On a drone's left wing, a 30 mm spar crosses a 26 mm boom tube 580 mm from the aircraft's centre. This piece is the wing and boom covering ahead of the spar's axis, and it carries a landing leg. It meets the centre wing's 1.2 mm plastic shells at 535 from the centre, where heat closes the gap by 1.1 mm, and the removable wing at 680. Ahead of the spar's axis, a boom collar begins at 214, the leg's axis is at 128, and an 18 mm wide metal latch block sits at 50, against the wing joint. The leg is a hollow shell, 88 x 26 outside with a 1.7 wall, whose top lies 50 below the boom's axis. Landing can push its foot sideways with 122 N, 325 below that top. A metal block joins spar and boom where they cross. The covering behind the spar's axis is a second piece, glued to this one. A saddle that slides on the spar's end ties the two together from inside; it takes two 2.2 mm tapping screws through this piece's underside, 32 ahead of the spar's axis, at 654 and 666 from the centre. Cables pass 46 ahead of the spar. We build 150 a year, for outdoor use from -20 to 50 °C.

Wing, boom and leg flow into one another here, with sockets inside, so I print the piece in tough resin and paint it. Ending it at the spar's axis lets it slide on from the front, over a boom tube that is already fixed.

The outer walls are 1.1 to 1.6 mm. The leg's load enters through a hollow spigot, 60 mm long with 2 mm walls, that fills the leg's top, and a 5 mm bulkhead rests it on the boom tube. At the spigot's root 122 N × 325 mm / 2,140 mm³ gives about 19 MPa. A web and cross struts stiffen it where the leg's screws enter. The boom tube can't hold the twist of that push, as it is round and the piece slides on it. So 122 N × 375 mm goes through the boom covering's 1.2 mm walls to the spar: 45,750 N mm / (2 × 2,900 mm² × 1.2 mm) is about 7 MPa of shear.

Toward the centre wing a lip reaches 10 mm into the shells with 0.3 mm play, behind a 1.5 mm gap, so the shells can grow by 1.1 mm. The piece is glued to the crossing block on one pad only, slides on both tubes, and stops 1.2 mm short of the collar. A pocket with a keyed floor takes the latch block's pull.

CAD program (FreeCAD, mm):

```python
"""Left front fairing, in the wing's own frame, which is tilted by dihedral and incidence: x runs out along the wing from the aircraft's centre, y aft, z up.
The spar's axis lies at y = -40, z = 9."""

import math
import FreeCAD as App
import Part
from FreeCAD import Vector

BOND = 0.15  # glue line
SEAM = 0.09  # from a formed shell's rim to its parting
DIHEDRAL, INCIDENCE, WING_Z = 3, 1.6, 339
BODY_END = 535
WING_JOINT = 680
HALF_SPAN = 1750
ROOT_LE, ROOT_TE, LE_SWEEP, TE_SWEEP = -149, 186, 0.045, -0.086
WING_ABOVE, WING_BELOW = (32, 23), (11, 6)  # at joint and tip, inside the skin
WING_WALL = 0.9
UPPER_CURVE, LOWER_CURVE = (0.33, 2.2, 1.7, 1), (0.24, 2, 1.25, 1)  # crest, fullness of the nose, powers of the run-out
BODY_WALL = 1.2
BOOM_X = 580
BOOM_Z = 375
CANT = 6
ARM_JOINT = 278
COLLAR = 24
ARM_PARTING = 10
COLLAR_GAP = 1.2  # room for the plastic fairing to grow along the carbon boom
FAIRING_END = ARM_JOINT - COLLAR - COLLAR_GAP
FAIRING_ROWS = [(-FAIRING_END, 21, -17, 37, 3.4, 4.6), (-215, 21.5, -18, 37, 3.2, 4.2), (-180, 25, -19, 36, 2.8, 3.2), (-150, 36, -20, 36, 2.2, 2.2), (-100, 42, -22, 35, 2, 2),
                (-40, 42, -23, 34, 2, 2), (40, 40, -23, 34, 2, 2), (130, 36, -22, 35, 2.2, 2.4), (195, 27, -20, 36, 2.8, 3.4), (225, 22, -18, 37, 3.2, 4.2), (FAIRING_END, 21, -17, 37, 3.4, 4.6)]
LEG_WALL = 1.7
SOLE = 7
LEG_SPIGOT = 60
FRONT_LEG = dict(y=-168, top=325, lean=-2.7, chord=(88, 57), thick=(26, 16))
PRINT_WALL = 1.1
SPAR_Y = -40
SPAR_Z = 9
CENTRE_SPAR = (30, 25.1)
BOOM_TUBE = (26, 22)
SLIP_GAP, SLIP_LAP, LAP_PLAY, JOINT_GAP = 1.5, 10, 0.3, 0.5
CROSS_BLOCK = 38
BLOCK_HALF = 15.5
FORE_WAY = (-86, 8)  # cable way along the wing
CONTACTS_AT = [(-14.5, 18), (14.5, 18)]
ARM_PLUG = (15, 8, 10)
PORT_Z = 19
SLOT_CORNER = 3.3
LATCH_Y = -7
WING_LATCH_AT = (-90, 33.5)
FITTING_HALF = 9
LATCH_BLOCK_END = -19
LATCH_BLOCK_TOP = 6
FITTING_BASE, FITTING_KEY, FITTING_WALL = -8, (8, 5), 1.8  # a key under the latch block takes the wing's pull
SADDLE_SCREWS_Y, SADDLE_SCREWS_X = SPAR_Y - 32, (654, 666)
X, Y, Z = Vector(1, 0, 0), Vector(0, 1, 0), Vector(0, 0, 1)
WING = App.Placement(Vector(0, 0, WING_Z), App.Rotation(Y, -DIHEDRAL) * App.Rotation(X, -INCIDENCE))
BOOM = App.Placement(Vector(BOOM_X, 0, BOOM_Z), App.Rotation(Y, -CANT))
SIDES = (1, -1)


def sin(angle):
    return math.sin(math.radians(angle))


def cos(angle):
    return math.cos(math.radians(angle))


def tan(angle):
    return math.tan(math.radians(angle))


def placed(shape, place):
    return shape.transformed(place.toMatrix())


def block(x0, x1, y0, y1, z0, z1):
    return Part.makeBox(x1 - x0, y1 - y0, z1 - z0, Vector(x0, y0, z0))


def rod(d, start, along, length):
    return Part.makeCylinder(d / 2, length, start, along)


def rounded(box, radius, along):
    """A box with its edges in one direction rounded."""
    return box.makeFillet(radius, [e for e in box.Edges if abs(e.tangentAt(e.FirstParameter).dot(along)) > 0.99])


def root_of(f, low, high):
    for _ in range(32):
        middle = (low + high) / 2
        low, high = (middle, high) if f(middle) < 0 else (low, middle)
    return low


def blend(rows, keys):
    """A function that gives a row for any key, on curves that never overshoot the given rows."""
    steps = [b - a for a, b in zip(keys, keys[1:])]
    rates = [[(v - u) / h for u, v in zip(a, b)] for a, b, h in zip(rows, rows[1:], steps)]
    slopes = [rates[0], *([2 * p * q / (p + q) if p * q > 0 else 0 for p, q in zip(a, b)] for a, b in zip(rates, rates[1:])), rates[-1]]

    def row(key):
        k = sum(key > inner for inner in keys[1:-1])
        h = steps[k]
        t = (key - keys[k]) / h
        return [(1 + 2 * t) * (1 - t) ** 2 * a + t * (1 - t) ** 2 * h * p + t * t * (3 - 2 * t) * b + t * t * (t - 1) * h * q for a, b, p, q in zip(rows[k], rows[k + 1], slopes[k], slopes[k + 1])]
    return row


def spaced(rows, count, step):
    """So many rows, at even steps."""
    keys = [0]
    for a, b in zip(rows, rows[1:]):
        keys.append(keys[-1] + step(a, b))
    row = blend(rows, keys)
    return [row(keys[-1] * k / (count - 1)) for k in range(count)]


def spline(points, parameters=None):
    curve = Part.BSplineCurve()
    curve.interpolate(Points=points, Parameters=parameters or [float(k) for k in range(len(points))])
    return curve.toShape()


def steps(start, end, count):
    return [start + (end - start) * k / count for k in range(count + 1)]


def loft_of(wires):
    return Part.makeLoft(wires, True, len(wires) == 2, False, 8)


def quadrant(p, q, count):
    """Points on a^p + b^q = 1, from (0, 1) to (1, 0)."""
    turns = [90 * k / count for k in range(1, count)]
    reach = [root_of(lambda r: (r * sin(t)) ** p + (r * cos(t)) ** q - 1, 0, 1.5) for t in turns]
    return [(0, 1), *((r * sin(t), r * cos(t)) for r, t in zip(reach, turns)), (1, 0)]


def contour(le, te, crest_z, curve):
    """One side of an aerofoil, as (y, z) from the leading to the trailing edge."""
    share, n, p, q = curve
    crest = le[0] + share * (te[0] - le[0])
    nose = [(crest + (le[0] - crest) * a, le[1] + (crest_z - le[1]) * b) for a, b in quadrant(n, n, 14)[:0:-1]]
    return nose + [(crest + (te[0] - crest) * a, te[1] + (crest_z - te[1]) * b) for a, b in quadrant(p, q, 16)]


def contour_z(le, te, crest_z, curve, y):
    share, n, p, q = curve
    crest = le[0] + share * (te[0] - le[0])
    end, p, q = (le, n, n) if y < crest else (te, p, q)
    return end[1] + (crest_z - end[1]) * max(1 - ((y - crest) / (end[0] - crest)) ** p, 0) ** (1 / q)


def grown(line, by, side):
    """A contour across x, moved out along its normals; its leading edge keeps its height."""
    ways = [line[min(k + 1, len(line) - 1)] - line[max(k - 1, 0)] for k in range(len(line))]
    return [line[0] - Y * by, *(p + Vector(0, -t.z, t.y).normalize() * (side * by) for p, t in zip(line[1:], ways[1:]))]


def foil_wires(line, xs, by, last=30):
    """Closed outlines of an aerofoil, so far outside its inner contours. They end where it gets thinner than 1.2."""
    sections = [[grown(line(x, side), by, side) for side in SIDES] for x in xs]
    first = 1 + (by < -0.3)
    last = min(last, *(max(k for k in range(31) if upper[k].z - lower[k].z > 1.2) for upper, lower in sections))
    rounds = [[*upper[last:first - 1:-1], (upper[0] + lower[0]) * 0.5, *lower[first:last + 1]] for upper, lower in sections]
    run = [0.0]
    for a, b in zip(rounds[0], rounds[0][1:]):
        run.append(run[-1] + math.sqrt((b - a).Length))
    return [Part.Wire([spline(points, run), Part.LineSegment(points[-1], points[0]).toShape()]) for points in rounds]


def foil_solid(line, x0, x1, by):
    return loft_of(foil_wires(line, steps(x0, x1, 3), by, 30 if by > 0.4 else 26 if by > -1 else 25))


def wing_foil(x, side):
    le, te = ROOT_LE + LE_SWEEP * (x - WING_JOINT), ROOT_TE + TE_SWEEP * (x - WING_JOINT)
    (root, tip), curve = (WING_ABOVE, UPPER_CURVE) if side > 0 else (WING_BELOW, LOWER_CURVE)
    return (le, side * SEAM), (te, side * SEAM), side * (root + (tip - root) * (x - WING_JOINT) / (HALF_SPAN - WING_JOINT)), curve


def wing_line(x, side):
    return [Vector(x, y, z) for y, z in contour(*wing_foil(x, side))]


def wing_z(x, y, side):
    return contour_z(*wing_foil(x, side), y)


def half_oval(y, half, high, n, base, draft=2):
    """Half of a rounded section across y, from rim to rim."""
    arc = quadrant(n, n, 8)
    lean = min(tan(draft) * abs(high), 0.3 * half)
    return [Vector(way * (half - lean * b) * a, y, base + high * b) for way, part in ((1, arc[:0:-1]), (-1, arc)) for a, b in part]


def oval_rows(rows, inset, count):
    rows = spaced(rows, count, lambda a, b: math.hypot(b[0] - a[0], 1.5 * (b[1] - a[1])))
    out = []
    for k, r in enumerate(rows):
        a, b = rows[max(k - 1, 0)], rows[min(k + 1, count - 1)]
        by = [inset * math.hypot(1, (b[i] - a[i]) / (b[0] - a[0])) for i in (1, 2, 3)]
        if r[1] - by[0] > 1.4 and min(ARM_PARTING - r[2] - by[1], r[3] - by[2] - ARM_PARTING) > 0.8:
            out.append((r[0], r[1] - by[0], r[2] + by[1], r[3] - by[2], r[4], r[5]))
    return out


def oval_line(row, side):
    y, half, bottom, top, n_below, n_above = row
    return half_oval(y, half, (top if side > 0 else bottom) - ARM_PARTING, n_above if side > 0 else n_below, ARM_PARTING)


def oval_solid(rows, inset=0, count=24):
    """A body along y through rounded sections."""
    return loft_of([Part.Wire([spline(oval_line(r, 1)), spline(oval_line(r, -1))]) for r in oval_rows(rows, inset, count)])


def leg_line(leg, down, inset, side=1):
    """Half a leg's section, so far below its top. The leg runs along y, and its chord along x."""
    t = down / (leg["top"] - SOLE)
    chord, thick = (a + (b - a) * t for a, b in (leg["chord"], leg["thick"]))
    return half_oval(down, chord / 2 - inset, side * (thick / 2 - inset), 2.3, 0, 0)


def leg_solid(leg, start, end, inset):
    return loft_of([Part.Wire([spline(leg_line(leg, down, inset, side)) for side in SIDES]) for down in (start, end)])


def leg_place(leg, x):
    c, s = cos(leg["lean"]), sin(leg["lean"])
    return App.Placement(Vector(x, leg["y"], leg["top"]), App.Rotation(Vector(0, -c, -s), Vector(0, s, -c), X, "ZXY"))


CROSSING = App.Placement(Vector(BOOM_X, WING.multVec(Vector(0, SPAR_Y, SPAR_Z)).y, BOOM_Z), App.Rotation(Y, -DIHEDRAL))


def under_wing(x, y):
    """The place on the wing's underside, and the normal that points down from it."""
    normal = Vector(wing_z(x + 1, y, -1) - wing_z(x - 1, y, -1), wing_z(x, y + 1, -1) - wing_z(x, y - 1, -1), -2).normalize()
    return Vector(x, y, wing_z(x, y, -1)) + normal * WING_WALL, normal


def leg_screws(leg):
    """Two screws a side, square to the leg's skin: place and normal."""
    line, lower = leg_line(leg, 10, 0), leg_line(leg, 20, 0)
    return [(line[k], (line[k - 1] - line[k + 1]).cross(lower[k] - line[k]).normalize()) for k in (5, 11)]


def stub_solid(leg, rows, inset):
    """A leg's section, flaring upward: rows of height, added chord and added thickness."""
    wires = []
    for up, chord, thick in rows:
        a, b = (half_oval(-up, (leg["chord"][0] + chord) / 2 - inset, side * ((leg["thick"][0] + thick) / 2 - inset), 2.3, 0, 0) for side in SIDES)
        wires.append(Part.Wire([spline(a), spline(b)]))
    return loft_of(wires)


def leg_spigot(leg):
    """Hollow, with a web along it and a strut across it at each pair of screws."""
    screws = leg_screws(leg)
    struts = [rod(9, Vector((at - normal * 6).x, at.y, -15), Z, 30) for at, normal in screws]
    hollow = leg_solid(leg, 1.5, LEG_SPIGOT + 1, LEG_WALL + 2.2).cut([block(-0.8, 0.8, 0, LEG_SPIGOT + 2, -15, 15), *struts])
    holes = [rod(6, Vector(0, -3, 0), Y, 9)]
    for at, normal in screws:
        start = at - normal * 10.5
        for side in SIDES:
            holes.append(rod(2.2, Vector(side * start.x, start.y, side * start.z), Vector(side * normal.x, normal.y, side * normal.z), 10.5))
    return leg_solid(leg, -2, LEG_SPIGOT, LEG_WALL + 0.2).cut(hollow).cut(holes)


def latch_block_room(by):
    """The latch block at its place on the wing, grown all round, with the key under its far end."""
    key_y, key_z = LATCH_BLOCK_END + FITTING_KEY[0], FITTING_BASE - FITTING_KEY[1]
    slope = math.degrees(math.atan2(LATCH_BLOCK_TOP + 1, -5 - LATCH_BLOCK_END))
    outline = [(-LATCH_Y + by, LATCH_BLOCK_TOP + by), (-5 - by * tan(slope / 2), LATCH_BLOCK_TOP + by), (LATCH_BLOCK_END - by, -1 + by * tan(45 - slope / 2)),
               (LATCH_BLOCK_END - by, key_z - by), (key_y + by, key_z - by), (key_y + by, FITTING_BASE - by), (-LATCH_Y + by, FITTING_BASE - by)]
    middle = [Vector(WING_JOINT + LATCH_Y + u, WING_LATCH_AT[0], WING_LATCH_AT[1] + v) for u, v in outline]
    half = FITTING_HALF + by
    points = [p - Y * half for p in middle]
    room = Part.Face(Part.makePolygon(points + points[:1])).extrude(Y * (2 * half))
    for corners, radius in ((middle[1:3], SLOT_CORNER + by), (middle[5:6], SLOT_CORNER - by)):
        room = room.makeFillet(radius, [e for e in room.Edges if any((e.CenterOfMass - p).Length < 0.01 for p in corners)])
    return room


def collar_windows():
    """In a fairing's end: one slides on the boom's tube, and one passes the leads above it."""
    y0, y1 = -FAIRING_END - 1, -FAIRING_END + 5
    half = CONTACTS_AT[1][0] + 3.5
    return [rod(BOOM_TUBE[0] + 0.3, Vector(0, y0, 0), Y, y1 - y0),
            rounded(block(-half, half, y0, y1, PORT_Z - ARM_PLUG[1] / 2, PORT_Z + ARM_PLUG[1] / 2), 3, Y)]


def make_left_front_fairing():
    """The wing from the body's end to the wing joint, with the boom's fairing and the front leg's stub, as far aft as the spar's axis."""
    level = WING.inverse()
    boom, leg = level * BOOM, level * leg_place(FRONT_LEG, BOOM_X)
    upright = level * App.Placement(Vector(BOOM_X, 0, BOOM_Z), App.Rotation())
    flare = [(0, 0, 0), (10, 1, 1), (20, 6, 4), (30, 16, 11), (40, 22, 14), (50, 14, 4)]
    inboard, outboard, lap, end = BODY_END + SLIP_GAP, WING_JOINT - JOINT_GAP, BODY_END - SLIP_LAP, FAIRING_END - 3
    bulkhead = (FRONT_LEG["y"] + 5, FRONT_LEG["y"] + 10)  # takes the leg's load to the boom's tube

    part = foil_solid(wing_line, lap, outboard, WING_WALL)
    part = part.cut(placed(block(0, inboard, -300, 300, 200, 500), level))
    part = part.fuse(placed(oval_solid(FAIRING_ROWS), boom))
    part = part.fuse(placed(stub_solid(FRONT_LEG, flare, 0), leg))
    part = part.fuse(foil_solid(wing_line, lap, BODY_END + 4.5, WING_WALL - BODY_WALL - LAP_PLAY))
    part = part.cut(foil_solid(wing_line, BODY_END + 5, outboard - 2.4, WING_WALL - PRINT_WALL))
    part = part.cut(placed(oval_solid([(-end, *FAIRING_ROWS[0][1:]), *FAIRING_ROWS[1:-1], (end, *FAIRING_ROWS[-1][1:])], PRINT_WALL + 0.1), boom))
    part = part.cut(placed(stub_solid(FRONT_LEG, [(3, 0, 0), *flare[1:]], 1.6), leg))
    part = part.cut(foil_solid(wing_line, lap - 2, BODY_END + 2.5, -1.7))

    part = part.fuse(placed(leg_spigot(FRONT_LEG), leg))
    within = placed(oval_solid(FAIRING_ROWS, PRINT_WALL / 2), boom)
    part = part.fuse(placed(block(-12.2, 12.2, *bulkhead, FRONT_LEG["top"] + 2 - BOOM_Z, 0), upright))
    part = part.fuse(placed(block(-50, 50, *bulkhead, -30, 15.5), upright).common(within))
    part = part.fuse(placed(block(-12, 12, -CROSS_BLOCK / 2, CROSS_BLOCK / 2, -30, -BLOCK_HALF - BOND), level * CROSSING).common(within))  # the one pad that is bonded
    part = part.fuse(latch_block_room(FITTING_WALL).common(foil_solid(wing_line, WING_JOINT - 40, outboard - 1, WING_WALL - PRINT_WALL / 2)))

    part = part.cut(latch_block_room(BOND))
    for x in SADDLE_SCREWS_X:
        at, normal = under_wing(x, SADDLE_SCREWS_Y)
        part = part.cut(rod(2.6, at - normal * 2, normal, 3))
    part = part.cut([rod(CENTRE_SPAR[0] + 0.3, Vector(BODY_END - 20, SPAR_Y, SPAR_Z), X, 200),
                     placed(rod(BOOM_TUBE[0] + 0.3, Vector(0, -200, 0), Y, 70), boom),
                     placed(rod(6, Vector(0, -5, 0), Y, 10), leg)])
    y, z = FORE_WAY
    part = part.cut(rounded(block(BODY_END - 5, BODY_END + 8, y - 23, y + 23, z - 10, z + 10), 8, X))
    part = part.cut([placed(window, boom) for window in collar_windows()])

    part = part.common(block(500, 700, -300, SPAR_Y - BOND / 2, -200, 100))
    return part.removeSplitter()


result = make_left_front_fairing()
Part.show(result)
```
